A float changes its volume by sliding a piston out through the bottom of its hull. This part is the cylinder for that piston. Heights count from the hull's flat underside, upward into the hull.

- Hull: 46 mm hole through an 18 mm floor, with six M4 threads on a 63 mm circle. The joint must be sealed.
- Piston: 37.8 mm across, 88 mm long, with sliding O-rings 5 and 11 mm above its lower end. That end moves from -35 to +40. The piston is fitted from above.
- A crosshead 46 mm across lands on the part's top at +59 as the end stop, with up to 2,500 N.
- Below the hull, the space is 72.3 mm across down to -9, with room for the M4 heads under that, then 55 mm.
- 15 bar outside in proof; the bore is wetted by the sea.

Quantity: 6 a year.

Sliding seals need a smooth, round bore. I turn the part from 6061 and polish the 38 mm bore, have the part hard anodised 0.03 mm thick, then polish the bore again and grease it. The whole bore is finished from one end in one chucking, so it is straight over its 94 mm. The anodising is there because bare 6061 is soft and pits in sea water, and a scratch or pit under the O-rings leaks into the hull. Half of the layer stands proud of the turned metal, 0.015 mm a side, so the bore is turned to 38.03 mm and the body to 45.92 mm, and they grow to the sizes in the program.

The body above the flange is 45.95 mm across with a 4 mm wall and one static O-ring in the hull's hole. Below, a 42 mm skirt with a 2 mm wall goes down to -35, level with the piston's end at full out. The bore is then full and traps almost no air. At 15 bar the skirt carries 1.5 x 21 / 2 = 16 MPa.

The flange is 72 mm across and 8 mm thick, and its six screws share the stop's 2,500 N at about 420 N each. The top rim offers some 290 mm² to the crosshead, so the contact is about 9 MPa. A cone 2 mm long at the top leads the O-rings in without cutting them.

The part in build123d (millimetres):

```python
"""Gland. The cylinder in which the piston runs, open to the sea below and to the hull above.
Constants named _Z count from the float's centre; the part itself is drawn from the hull's flat underside, which is at BOSS_Z.
Sizes are those after hard anodising, 0.03 thick: the bore is turned to 38.03 and the body to 45.92, and they grow to size."""

import math
from build123d import *

CLEAR = {2: 2.4, 3: 3.4, 4: 4.5, 5: 5.5}  # ISO 273 clearance holes
SPIGOT_PLAY = 0.05  # H8/f7, off the shaft
CORD, CORD_DEPTH, CORD_WIDTH = 2.62, 2.05, 3.6  # AS568 100-series O-rings and their static grooves
BOSS_Z = -106
RING_H = 30
SPACER_H = 7
RING_Z = BOSS_Z - SPACER_H - RING_H
BORE_D = 38
GLAND_D, GLAND_TOP_Z = 46, -47
SKIRT_D, MOUTH_Z = 42, RING_Z + 2  # the gland's lower end stays 2 mm inside the ballast ring, which hangs round it under the hull
GLAND_FLANGE_D, GLAND_FLANGE_H, GLAND_GROOVE_AT = 72, 8, 7
GLAND_SCREWS, GLAND_CIRCLE = 6, 63
SEAL_LEAD, SEAL_LEAD_H = 1.5, 2  # the cone that takes the piston's sliding O-rings in, on the diameter and along the bore


def ring_of(count, circle, start=0):
    """Evenly spaced places on a bolt circle."""
    return [(circle / 2 * math.cos(a), circle / 2 * math.sin(a)) for a in (math.radians(start + 360 * k / count) for k in range(count))]


GLAND_PLACES = ring_of(GLAND_SCREWS, GLAND_CIRCLE, 30)


def half_section(*corners):
    """The half section of a round piece, from (diameter, height) corners."""
    with BuildSketch(Plane.XZ) as section:
        Polygon(*[(d / 2, z) for d, z in corners], align=None)
    return section.sketch


def band(inner, outer, low, high):
    """The section of a ring or a groove."""
    return half_section((inner, low), (outer, low), (outer, high), (inner, high))


def rims(builder, *places):
    """The circular edges about the axis at each (diameter, height)."""
    return [e for e in builder.edges().filter_by(GeomType.CIRCLE)
            if any(abs(2 * e.radius - d) < 0.005 and (e.arc_center - Vector(0, 0, z)).length < 0.005 for d, z in places)]


def cord_groove(root_d, z):
    """The section of an outside O-ring groove, whose middle is at height z."""
    return band(root_d, root_d + 2 * CORD, z - CORD_WIDTH / 2, z + CORD_WIDTH / 2)


body_d, top, mouth = GLAND_D - SPIGOT_PLAY, GLAND_TOP_Z - BOSS_Z, MOUTH_Z - BOSS_Z
with BuildPart() as gland:
    revolve(half_section((BORE_D, mouth), (SKIRT_D, mouth), (SKIRT_D, -GLAND_FLANGE_H), (GLAND_FLANGE_D, -GLAND_FLANGE_H), (GLAND_FLANGE_D, 0),
                         (body_d, 0), (body_d, top), (BORE_D + SEAL_LEAD, top), (BORE_D, top - SEAL_LEAD_H)), Axis.Z)
    chamfer(rims(gland, (body_d, top)), 1)
    chamfer(rims(gland, (GLAND_FLANGE_D, -GLAND_FLANGE_H), (SKIRT_D, mouth), (BORE_D, mouth)), 0.5)
    revolve(cord_groove(GLAND_D - 2 * CORD_DEPTH, GLAND_GROOVE_AT), Axis.Z, mode=Mode.SUBTRACT)
    with Locations(*GLAND_PLACES):
        Hole(CLEAR[4] / 2)

result = gland.part
```
